- Outer ring of a wheel on a small tracked toy; it carries and drives a rubber track. 400,000 a year.
- Datum: the outer rim face; depths run inward.
- Track: 28 mm wide, centred at depth 12.5. Its free inside radius round the wheel is 29.0 mm and must be stretched by 0.5. Friction drives it. As a reserve it has inner ribs, 17 mm long and 2.3 high, every 44.7 degrees round the wheel.
- Hub: pushed in from outside by hand, 33 mm across, depth 17.5 to 25. It has four inward-facing stops at depth 22.6, each in a 58.6 degree recess down to radius 14.3. On the same centres, 90 degrees apart, are four outward-facing steps, 7 mm wide, at depth 20.3 and from radius 15.95 outward.
- Loads: 100 N radial, 0.15 N m, 90 N pulling the wheel outward.
- Indoor floors, drops.

The track wants two smooth rims at radius 29.5 with room for its ribs between them. Two 2.5 mm flanges leave 20 mm, so a 17 mm rib has 1.5 mm each side. Ribs arriving every 44.7 degrees call for eight blades at 45; these end 0.5 mm below the rims, so they touch only ribs.

I mould it in ABS. The groove is an undercut to the mould's opening, so four slides form it.

A ring at depth 12 to 13.7 carries four arms. Their feet turn in under the hub's stops and, filling 58 of the 58.6 degrees, also pass the torque. In the middle of each arm, between 1 mm slits, stands a latch 6 mm wide. It leans about 26 degrees and its tip stands on the hub's step, so a blow from outside loads it as a strut. A 90 N pull goes through the arms' feet instead, 22.5 N an arm. Snapping in bends it about 0.5 mm, some 1.5 % strain, which ABS takes for a few fittings.

The part in build123d (millimetres):

```python
"""Drum."""

import math
from build123d import *

WALL = 1.7
DRAFT = 1.0
SEAT_DRAFT = 0.6
RIM_R, DRUM_W, FLANGE_T, MOUTH_R, BARREL_R = 29.5, 25, 2.5, 26, 24.3
STEP_R, STEP_DEPTH, RING_R, RING_DEPTH = 22.5, 9.5, 19.2, 12
DRUM_TEETH, ARMS, ARM_ANGLE, LATCH_W, SLIT = 8, 4, 58, 6, 1
LATCH_CATCH, LATCH_TIP, LATCH_ROOT, LATCH_STEP = 0.45, 1.1, 1.3, 1.6  # a strut at about 26 degrees
HUB_R = 16.5
HUB_DEPTH = 17.5
HUB_NOTCH = 1.2
FOOT_DEPTH = 22.6
LATCH_SEAT = -HUB_DEPTH - HUB_NOTCH - LATCH_STEP
CUT, KEEP, FAR = Mode.SUBTRACT, Mode.INTERSECT, 150


def polar(r, angle, centre=(0, 0)):
    return centre[0] + r * math.cos(math.radians(angle)), centre[1] + r * math.sin(math.radians(angle))


def inset(points, by):
    """The polygon with every side moved inward."""
    corners = [Vector(p) for p in points]
    turn = math.copysign(1, sum(a.cross(b).Z for a, b in zip(corners, corners[1:] + corners[:1])))
    inward = [Vector(0, 0, turn).cross(b - a).normalized() for a, b in zip(corners, corners[1:] + corners[:1])]
    moved = [c + (m + n) * (by / (1 + m.dot(n))) for c, m, n in zip(corners, inward[-1:] + inward, inward)]
    return [(p.X, p.Y) for p in (moved if turn > 0 else moved[::-1])]


def outline(points, radius=0, by=0):
    with BuildSketch() as sketch:
        Polygon(*inset(points, by), align=None)
        if radius:
            fillet(sketch.vertices(), radius)
    return sketch.sketch


def rectangle(length, width, radius=0, at=(0, 0)):
    return outline([(at[0] + i * length / 2, at[1] + j * width / 2) for i, j in ((-1, -1), (1, -1), (1, 1), (-1, 1))], radius)


def prism(sketch, z0, z1, draft=DRAFT, mode=Mode.ADD):
    """Extrudes the sketch from z0, where it has its size, to z1; it narrows by the draft, or widens if that is negative."""
    way = Vector(0, 0, z1 - z0)
    solid = Solid.extrude(sketch.face().moved(Pos(0, 0, z0)), way)
    if draft:
        sides = [f for f in solid.faces() if abs(f.normal_at().Z) < 0.5]
        solid = solid.draft(sides, Plane((0, 0, z0), z_dir=way), draft)
    add(solid, mode=mode)


def across(sketch, plane, half=FAR, mode=Mode.ADD):
    """Extrudes a side outline to both sides of its plane."""
    add(Solid.extrude(sketch.face().moved(plane.offset(-half).location), plane.z_dir * 2 * half), mode=mode)


def spun(points, angle=360, mode=Mode.ADD):
    """Revolves a section of (r, z) about z; a sector lies evenly about +x."""
    section = outline(points).face().moved(Rot(0, 0, -angle / 2 * (angle < 360)) * Plane.XZ.location)
    add(Solid.revolve(section, angle, Axis.Z), mode=mode)


def arm_sector():
    """The room of one arm of the drum, slotted for its latch."""
    waist = -RING_DEPTH - WALL
    with BuildPart() as sector:
        prism(outline([(0, 0), polar(RIM_R, -ARM_ANGLE / 2), polar(RIM_R, ARM_ANGLE / 2)]), waist, -DRUM_W, SEAT_DRAFT)
        prism(rectangle(2 * RIM_R, LATCH_W + 2 * SLIT, at=(HUB_R, 0)), waist, -DRUM_W, -SEAT_DRAFT, CUT)
    return sector.part


def latch_strip(mode):
    prism(rectangle(HUB_R, LATCH_W, at=(HUB_R, 0)), -RING_DEPTH - WALL, -DRUM_W, SEAT_DRAFT, mode)


back, waist, seat = -DRUM_W, -RING_DEPTH - WALL, HUB_R + 0.15
with BuildPart() as drum:
    spun([(MOUTH_R + 0.3, 0), (RIM_R - 0.5, 0), (RIM_R, -0.5), (RIM_R, -FLANGE_T), (MOUTH_R + 0.8, -FLANGE_T - 0.1), (BARREL_R, -STEP_DEPTH),
          (BARREL_R, waist), (MOUTH_R + 0.9, back + FLANGE_T + 0.1), (RIM_R, back + FLANGE_T), (RIM_R, back + 0.4), (RIM_R - 0.4, back),
          (MOUTH_R, back), (BARREL_R - WALL, waist), (RING_R, waist), (RING_R + 0.1, -RING_DEPTH), (RING_R + WALL, -RING_DEPTH),
          (RING_R + WALL + 0.2, -STEP_DEPTH), (STEP_R, -STEP_DEPTH), (MOUTH_R - 0.2, -0.4)])
    with BuildPart(mode=Mode.PRIVATE) as tooth:
        prism(outline([(BARREL_R - 1, -1.2), (RIM_R - 0.5, -0.8), (RIM_R - 0.5, 0.8), (BARREL_R - 1, 1.2)]), -1, back + 1, 0)
        spun([(MOUTH_R + 0.5, -1), (RIM_R, -1), (RIM_R, back + 1), (MOUTH_R + 0.7, back + 1), (BARREL_R - 0.8, waist), (BARREL_R - 0.8, -STEP_DEPTH)], 30, KEEP)
    with BuildPart(mode=Mode.PRIVATE) as arm:
        foot, knee = -FOOT_DEPTH, -HUB_DEPTH - HUB_NOTCH
        spun([(RING_R, waist), (seat + 0.1, knee), (seat, foot), (HUB_R - 2, foot), (HUB_R - 2, foot - WALL), (seat + WALL - 0.2, foot - WALL),
              (seat + WALL, knee), (RING_R + WALL, waist)], 90)
        add(arm_sector(), mode=KEEP)
    with BuildPart(mode=Mode.PRIVATE) as latch:
        tip, end = HUB_R - LATCH_CATCH, LATCH_SEAT + 0.05
        spun([(RING_R, waist), (tip, end), (tip + LATCH_TIP, end), (RING_R + LATCH_ROOT, waist)], ARM_ANGLE)
        latch_strip(KEEP)
    with BuildPart(mode=Mode.PRIVATE) as groove:
        across(outline([(RIM_R + 1, 1), (RIM_R + 1, -0.35), (MOUTH_R + 0.25, -0.35), (STEP_R + 0.6, 0.6 - STEP_DEPTH), (STEP_R - 1, 0.6 - STEP_DEPTH), (STEP_R - 1, 1)]), Plane.XZ, SLIT / 2)
    with PolarLocations(0, DRUM_TEETH):
        add(tooth.part)
    with PolarLocations(0, ARMS):
        add(arm.part)
        add(latch.part)
        add(groove.part, mode=CUT)

result = drum.part
```
